Setting knob of a laboratory heat sealer, turned and pushed by gloved fingers.

- Heights are measured from the control panel's face, outwards.
- Encoder shaft: 6 mm, with a flat 1.5 mm from its axis. The flat runs from the face to the shaft's end at +7 mm.
- Encoder bush: 7.2 mm across, ends at -1.5 mm.
- Panel: hole of 25.3 mm round the shaft's axis, wall 3 mm. The knob must not rub in it, and no gap may open under its rim.
- Motion: endless turning with 20 clicks of 15 N mm a turn, and a push of 0.5 mm at 4 N.
- It must have no play on the shaft, stay on in use, and go on from the front without a tool. No fixing may show.
- Surface below 60 °C; wiped with alcohol.
- Quantity: 1,500 a year.

Playless drive on a D-shaft with no visible fixing decides the inside; fingers decide the outside. It is moulded in ABS, hollow, with walls near 2 mm so that the top does not sink.

- **Outside:** 24.5 mm at the rim, 22 mm at the top, 17 mm above the panel. A click takes 15 / 12 = 1.3 N at the rim, so 24 flutes only 0.2 mm deep give enough grip.
- **Rim:** it starts 2 mm below the face, with 0.4 mm of clearance in the hole. No gap shows under it, pushed or not.
- **Socket:** D-shaped, narrowing from 6.02 mm at the mouth to 5.9 mm at the shaft's end. It goes on easily and then grips.
- **Hub:** its wall is 1.1 mm, slit for 6 mm parallel to the flat. A spring ring round it presses the flat side onto the shaft and takes up the play.
- **Push:** the hub begins level with the face, 1.5 mm above the bush, so 1 mm remains after the 0.5 mm stroke.

CAD program (build123d, mm):

```python
"""Knob."""

import math
from build123d import *

DRAFT = 1
KNOB_D = 24.5
KNOB_TOP_D = 22
KNOB_H = 17
KNOB_SUNK = 2
KNOB_FLUTES = 24
CAP_WALL = 2
SPINDLE_D = 6
SPINDLE_FLAT = 1.5
SPINDLE_STEP = 0
HUB_WALL = 1.1
HUB_SLIT = (0.8, 6)
ON_FLOOR, HANGING = (Align.CENTER, Align.CENTER, Align.MIN), (Align.CENTER, Align.CENTER, Align.MAX)


def knob_body():
    length = KNOB_H + KNOB_SUNK
    lean = math.degrees(math.atan((KNOB_D - KNOB_TOP_D) / 2 / length))
    with BuildPart() as body:
        with Locations((0, 0, -KNOB_SUNK)):
            Cone(KNOB_D / 2, KNOB_TOP_D / 2, length, align=ON_FLOOR)
        fillet(body.edges().sort_by(Axis.Z)[-1], 0.8)
        with Locations((0, 0, -KNOB_SUNK)), PolarLocations(KNOB_D / 2 + 3.8, KNOB_FLUTES, 180 / KNOB_FLUTES):
            Cylinder(4, 3 * length, rotation=(0, -lean, 0), mode=Mode.SUBTRACT)
    return body.part


def knob_hollow():
    ceiling = KNOB_H - CAP_WALL
    with BuildPart() as hollow:
        with Locations((0, 0, ceiling)):
            Cone(KNOB_D / 2 - CAP_WALL, KNOB_TOP_D / 2 - CAP_WALL, ceiling + KNOB_SUNK, align=HANGING)
        # Hub and socket for the encoder's 6 mm D-shaft; a spring ring shuts the slit hub on it
        for wall, taper, mode in ((HUB_WALL, -DRAFT / 2, Mode.SUBTRACT), (0.01, DRAFT / 2, Mode.ADD)):
            with BuildSketch(Plane.XY.offset(SPINDLE_STEP)):
                Circle(SPINDLE_D / 2 + wall)
                split(bisect_by=Plane.YZ.offset(SPINDLE_FLAT + wall), keep=Keep.BOTTOM)
            extrude(amount=ceiling - SPINDLE_STEP, taper=taper, mode=mode)
        with BuildSketch(Plane.XY.offset(SPINDLE_STEP)):
            Rectangle(HUB_SLIT[0], 2 * SPINDLE_D)
        extrude(amount=HUB_SLIT[1], taper=DRAFT)
    return hollow.part


body = knob_body()
hollow = knob_hollow()

with BuildPart() as piece:
    add(body)
    add(hollow, mode=Mode.SUBTRACT)

result = piece.part
```
